We need the upper cover of a pool robot. It closes the tub, guides the pump's water out and takes the bumps against pool walls. Datum: floor under the robot's centre; x travel, y across, z up.

- Tub rim: z 173, 352 × 331 mm, ends bowed 13, corners R27. Screws come up from below at x ±159, y ±66, from supports at z 178.
- Propeller: 77 mm across, on the centre, z 245 to 254. The motor housing below it reaches z 229.
- Outlet grating: 97 mm across, 3 mm rim, top at z 281, screwed at y ±57 through ears 21 mm across, with a spigot 79.9 mm across down to z 272.
- Four top pads: underside z 268, each over x 17 to 98, y 93 to 160, screwed from inside at 49, 128.
- Tracks: outside y ±167. At the rim they lie within x ±45, up to z 179; below z 88 they reach x ±208.

The inside runs about 2 kPa below the outside. Trapped air must escape. Sun, chlorine; 20,000 a year.

Cover, water passage and screw bosses can be one piece if it is injection moulded, and 20,000 a year carries the mould. ASA stands sun and pool water. The wall is 2.8 mm, and the crowned form stiffens it against the 2 kPa.

The duct hangs from the crown to z 236. Its bore starts at 80 mm and opens upward with the draft, which leaves about 1.7 mm round the propeller. Air collects under the crown, above the duct's mouth, so four notches 6 mm wide cut the duct's wall from z 271 up and let it out through the grating. Small holes under the pads and in the shoulder steps let out the rest. All this happens while the pump stands: air down to the duct's mouth, 39 mm deep, pushes out with only 0.4 kPa, so against the running pump's 2 kPa water comes in instead.

A bead laps 4.5 mm down over the tub's rim and locates the shell. On each end a hollow bumper stands 10 mm outside the rim, so it meets a ledge or a ladder before the rim does. A plain wall is met first by the tracks, which reach 22 mm further. The sides are relieved where the tracks pass. The grating and the pads sit in recesses, on flat seats.

The part in build123d (millimetres):

```python
"""Shell."""

import math
from functools import cache
from build123d import *

DRAFT, PIN_DRAFT = 0.7, 0.55
ROOT = 1.2
PILOT = {2.9: 2.3, 3.5: 2.8, 4.2: 3.4}  # thread-forming screws
CLEAR = {2.9: 3.2, 3.5: 3.9, 4.2: 4.6}
FLOOR_Z, SEAM_Z, BODY_X, BODY_Y, KNEE_Z = 15, 173, 110.5, 165.5, 68
BODY_LEVELS = [(FLOOR_Z, BODY_X, 0, BODY_Y, 13), (KNEE_Z, BODY_X, 0, BODY_Y, 13), (113, 146, 8, BODY_Y, 24), (SEAM_Z, 176, 13, BODY_Y, 27)]
SHELL_WALL, SKIRT_Z = 2.8, 168.5
SHELL_LEVELS = [(SEAM_Z, 176.5, 13, 166, 28), (186, 174, 15, 165.6, 32), (198, 170, 18, 165.2, 36), (212, 162, 19, 164.8, 39), (226, 151.5, 19, 164.3, 40),
                (240, 139, 19, 163.8, 41), (252, 126.5, 18, 163.2, 42), (262, 113.5, 16, 162.2, 42), (269, 101, 14, 160.3, 41), (273, 89, 12, 157.5, 38), (275, 76, 10, 153, 34)]
BUMPER_Y, BUMPER_Z, BUMPER_RAMP = 99, 185, 30
BAND = [(200, -78, 0), (200, 78, 0), (96, 108, 0), (-96, 108, 0), (-200, 78, 0), (-200, -78, 0), (-96, -108, 0), (96, -108, 0)]
BAND_RISE = 3.5
GILLS = [(195, 222, 158.5, 121), (224, 256, 139.5, 122)]  # ledge, top, and the place of the notch
DOME_R, GRILLE_D, GRILLE_Z, GRILLE_EAR = 81, 97, 281, 57
DUCT_D, DUCT_Z = 80, 236
GATE_POCKET = 0.8
VENTS, VENT_W, VENT_Z = 4, 6, 271  # notches that let the air under the crown out into the outlet
GILL_VENT, PAD_VENT, PAD_VENT_AT = 2.6, 2, (49, 141)
BADGE = (144, 26, 90, 0.6)  # place, length, width and depth of the label's recess
PAD_X = 17
PAD_Y = 93
PAD_Z = 268
PAD_SCREW = (49, 128)
SHELL_SCREWS, SHELL_FOOT = [(sx * 159, sy * 66) for sx in (-1, 1) for sy in (-1, 1)], SEAM_Z + 5


def slope(height, draft=DRAFT):
    return abs(height) * math.tan(math.radians(draft))


def both(half):
    """A symmetric outline from its right half."""
    return [*half, *[(-c[0], *c[1:]) for c in reversed(half) if c[0]]]


def rect(w, h, r=0, x=0, y=0):
    return [(x + sx * w / 2, y + sy * h / 2, r) for sx, sy in ((1, -1), (1, 1), (-1, 1), (-1, -1))]


def outline(corners, z=0, inset=0, wall=0):
    """Anticlockwise corners (x, y, radius, share of the inset that the next edge takes), moved inward and rounded."""
    n, points = len(corners), [Vector(c[0], c[1], z) for c in corners]
    ways = [(points[(i + 1) % n] - points[i]).normalized() for i in range(n)]
    moves = [inset * (c[3] if len(c) > 3 else 1) + wall for c in corners]
    turns = [math.atan2(ways[i - 1].cross(ways[i]).Z, ways[i - 1].dot(ways[i])) for i in range(n)]
    points = [p + (ways[i] * moves[i - 1] - ways[i - 1] * moves[i]) / math.sin(turns[i]) for i, p in enumerate(points)]
    radii = [c[2] and max(c[2] - math.copysign(1, t) * min(moves[i - 1], moves[i]), 0.4) for i, (c, t) in enumerate(zip(corners, turns))]
    legs, done = [r * math.tan(abs(t) / 2) for r, t in zip(radii, turns)], set()
    for i in sorted(range(n), key=legs.__getitem__):
        for k in ((i - 1) % n, (i + 1) % n):
            room = (points[k] - points[i]).length
            legs[i] = min(legs[i], (room - legs[k] if k in done else room / 2) - 0.1)
        done.add(i)
    edges = []
    for i in range(n):
        k, leave = (i + 1) % n, points[i] + ways[i] * legs[i]
        if legs[i] > 0:
            edges.append(Edge.make_tangent_arc(points[i] - ways[i - 1] * legs[i], ways[i - 1], leave))
        edges.append(Edge.make_line(leave, points[k] - ways[i] * legs[k]))
    return Wire(edges)


def stack(corners, *levels, wall=0):
    """A drafted or chamfered body through levels (z, inset) of one outline."""
    return Solid.make_loft([outline(corners, z, inset, wall) for z, inset in levels], ruled=True)


def block(corners, root, tip, draft=DRAFT):
    """Has the outline at its tip and grows toward its root."""
    return stack(corners, (root, -slope(tip - root, draft)), (tip, 0))


def pin(x, y, z0, z1, d):
    return Solid.make_cylinder(d / 2, abs(z1 - z0), Plane((x, y, min(z0, z1))))


def peg(x, y, root, tip, d, draft=DRAFT):
    """A boss or a cored hole, d across at its tip."""
    return Solid.make_cone(d / 2 + slope(tip - root, draft), d / 2, abs(tip - root), Plane((x, y, root), z_dir=(0, 0, tip - root)))


def cored(x, y, mouth, floor, d):
    """A blind hole, d across at its mouth, with just enough draft for its core pin."""
    return peg(x, y, mouth, floor, d - 2 * slope(floor - mouth, PIN_DRAFT), PIN_DRAFT)


def slab(x0, x1, y0, y1, z0, z1):
    return Solid.make_box(abs(x1 - x0), abs(y1 - y0), abs(z1 - z0), Plane((min(x0, x1), min(y0, y1), min(z0, z1))))


def turned(*points):
    """A round body from its half section (radius, z)."""
    return Solid.revolve(Face(Wire.make_polygon([(r, 0, z) for r, z in points])), 360, Axis.Z)


def around(shape, count, start=0):
    return [Rot(0, 0, start + 360 * k / count) * shape for k in range(count)]


def quarters(shape):
    return [*around(shape, 2), *around(shape.mirror(Plane.XZ), 2)]


def plan(z, a, bow, b, r):
    """A section of body or shell: straight sides, bowed ends, round corners."""
    y = b - r
    if bow:
        big = (b * b + bow * bow) / (2 * bow)
        way = Vector(math.sqrt((big - r) ** 2 - y * y), y).normalized()
        x = a - big + way.X * (big - r)
    else:
        way, x = Vector(1, 0), a - r
    start, mid = Vector(x, y, z) + way * r, Vector(x, y, z) + (way + Vector(0, 1)).normalized() * r
    edges = []
    for s in (1, -1):
        at = lambda p, u=1, v=1: (s * u * p.X, s * v * p.Y, z)
        edges += [Edge.make_three_point_arc(at(start, 1, -1), (s * a, 0, z), at(start)) if bow else Edge.make_line(at(start, 1, -1), at(start)),
                  Edge.make_three_point_arc(at(start), at(mid), (s * x, s * b, z)), Edge.make_line((s * x, s * b, z), (-s * x, s * b, z)),
                  Edge.make_three_point_arc((-s * x, s * b, z), at(mid, -1), at(start, -1))]
    return Wire(edges)


def shell_levels(wall, rise=0):
    """The shell's levels, moved in by wall and out by rise, square to the slope."""
    levels, last = [], len(SHELL_LEVELS) - 1
    for k, (z, a, bow, b, r) in enumerate(SHELL_LEVELS):
        below, above = SHELL_LEVELS[max(k - 1, 0)], SHELL_LEVELS[min(k + 1, last)]
        tilt = math.atan2(below[1] - above[1], above[0] - below[0])
        lift = math.sin(tilt) if 0 < k < last else k / last
        swell = rise * min(1, 0.35 + (last - k) * 0.25, 0.2 + k * 0.35)
        levels.append((z + (swell - wall) * lift, a + (swell - wall) * math.cos(tilt), bow, b - wall, r - wall))
    return levels


def level_at(levels, z):
    low, high = next((p, q) for p, q in zip(levels, levels[1:]) if p[0] <= z <= q[0])
    return [u + (v - u) * (z - low[0]) / (high[0] - low[0]) for u, v in zip(low, high)]


def gill(wall, ledge, top):
    """What a shingle-like step takes off the four shoulders."""
    sections = []
    for share in (0, 0.33, 0.67, 1):
        z, a, bow, b, r = level_at(shell_levels(wall), ledge - wall + share * (top - ledge))
        sections.append(plan(z, a + 1.2, bow, b + 1, r + 16 * (1 - share) ** 0.8))
    return slab(-200, 200, -180, 180, ledge - wall, top - wall) - Solid.make_loft(sections)


def pad_seats(wall):
    return quarters(block(rect(120, 100, 5 + wall, PAD_X + 59.6 - wall, PAD_Y + 49.6 - wall), 300, PAD_Z - wall, 2))


def grille_plan(grow, z0, z1):
    ears = [peg(0, s * GRILLE_EAR, z1, z0, 21 + 2 * grow, 2) for s in (-1, 1)]
    return peg(0, 0, z1, z0, GRILLE_D + 2 * grow, 2).fuse(*ears)


@cache
def shell_form(wall=0):
    """The shell's outside, or the room that lies by wall inside it."""
    form = Solid.make_loft([plan(*level) for level in shell_levels(wall)])
    for ledge, top, x, y in GILLS:
        form -= gill(wall, ledge, top)
        form -= quarters(peg(x, y, ledge + 40, ledge + 1.5 - wall, 8 + 2 * wall, 2))
    form += Solid.make_loft([plan(*level) for level in shell_levels(wall, BAND_RISE)]) & stack(BAND, (SEAM_Z - 1, -3), (290, 1), wall=wall)
    form += turned((0, 268), (DOME_R - wall, 268), (DOME_R - wall, 275.2 - wall), (68, 279 - wall), (GRILLE_D / 2 + 2, GRILLE_Z - wall), (0, GRILLE_Z - wall))
    return form - pad_seats(wall) - grille_plan(0.3 + wall, GRILLE_Z - 3 - wall, 290)


def shell_bead(z, out):
    _, a, bow, b, r = BODY_LEVELS[-1]
    return plan(z, a + out, bow, b + out, r + out)


def flare(wall, top):
    """The bumper's outside, or a face that lies by wall behind it."""
    return Solid.make_loft([shell_bead(SKIRT_Z + 1.5 + wall, 2.2 - wall * 0.6), shell_bead(BUMPER_Z + wall * 0.3, 10.3 - wall), shell_bead(top, 10.1 - wall * 0.85)], ruled=True)


def bumper_plan():
    return both([(200 - BUMPER_RAMP, -BUMPER_Y, 0), (200, BUMPER_RAMP - BUMPER_Y, 0), (200, BUMPER_Y - BUMPER_RAMP, 0), (200 - BUMPER_RAMP, BUMPER_Y, 0)])


def crown_vents(z0, z1, draft):
    return around(block(rect(11, VENT_W, 1, DUCT_D / 2 + 1.5, 0), z0, z1, draft), VENTS, 45)


place, length, width, depth = BADGE
with BuildPart() as shell:
    add(shell_form())
    add([recess - Solid.make_loft([plan(*level) for level in shell_levels(0, BAND_RISE - depth)]) for recess in around(block(rect(length, width, 6, place, 0), 270, 205, 2), 2)],
        mode=Mode.SUBTRACT)
    # bead that laps over the body's rim, and a bumper on each end
    add(Solid.make_loft([shell_bead(SKIRT_Z, 2.9), shell_bead(SEAM_Z + 2, 2.7), shell_bead(SEAM_Z + 4, -0.5)], ruled=True))
    add((flare(0, BUMPER_Z + 4) - flare(2.8, BUMPER_Z + 5)) & block(bumper_plan(), SKIRT_Z, 200, 1))
    add(shell_form(SHELL_WALL), mode=Mode.SUBTRACT)
    add(Solid.make_loft([shell_bead(SKIRT_Z - 1, 0.6), shell_bead(SEAM_Z, 0.3)], ruled=True), mode=Mode.SUBTRACT)
    # room for the tracks
    add(around(block(rect(96, 10, 0, 0, BODY_Y + 5.7), 181, SKIRT_Z - 1, 0.6), 2) + around(block(rect(95, 10, 0, 0, BODY_Y + 4), SKIRT_Z - 1, SEAM_Z, 1), 2), mode=Mode.SUBTRACT)
    # outlet duct
    add(peg(0, 0, GRILLE_Z - 4, DUCT_Z, DUCT_D + 4.4))
    add(peg(0, 0, GRILLE_Z, DUCT_Z - 1, DUCT_D), mode=Mode.SUBTRACT)
    add(peg(0, 0, GRILLE_Z - 2.5, GRILLE_Z - 3 - ROOT, DUCT_D + 0.4, 45), mode=Mode.SUBTRACT)  # lead-in, clear of the radius under the grille's rim
    # a pocket under each pad takes the vestige of its gate
    add(quarters(block(rect(8, 3.4, 1, PAD_SCREW[0], PAD_Y + 1.5), PAD_Z + 0.5, PAD_Z - GATE_POCKET, 3)), mode=Mode.SUBTRACT)
    # air leaves at the crown, under each pad, and on a wall by the notches of the gills
    add(crown_vents(GRILLE_Z, VENT_Z, 3) + quarters(pin(*PAD_VENT_AT, PAD_Z - 4, PAD_Z + 1, 2 * PAD_VENT)), mode=Mode.SUBTRACT)
    add([hole for ledge, _, x, y in GILLS for hole in quarters(pin(x - 2.2, y, ledge - 2, ledge + 2, GILL_VENT))], mode=Mode.SUBTRACT)
    # bosses for the body's and the grille's screws, holes for the pads' screws
    add([peg(x, y, 222, SHELL_FOOT, 8.4, 0.6) & shell_form(SHELL_WALL / 2) for x, y in SHELL_SCREWS])
    add([peg(0, s * GRILLE_EAR, GRILLE_Z - 4, GRILLE_Z - 16, 7.5) for s in (-1, 1)])
    add([cored(x, y, SHELL_FOOT, 222, PILOT[4.2]) & Pos(0, 0, 1.2) * shell_form(SHELL_WALL) for x, y in SHELL_SCREWS], mode=Mode.SUBTRACT)
    add([cored(0, s * GRILLE_EAR, GRILLE_Z - 3, GRILLE_Z - 14, PILOT[3.5]) for s in (-1, 1)], mode=Mode.SUBTRACT)
    add(quarters(pin(*PAD_SCREW, PAD_Z - 4, PAD_Z + 1, CLEAR[3.5])), mode=Mode.SUBTRACT)

result = shell.part
```
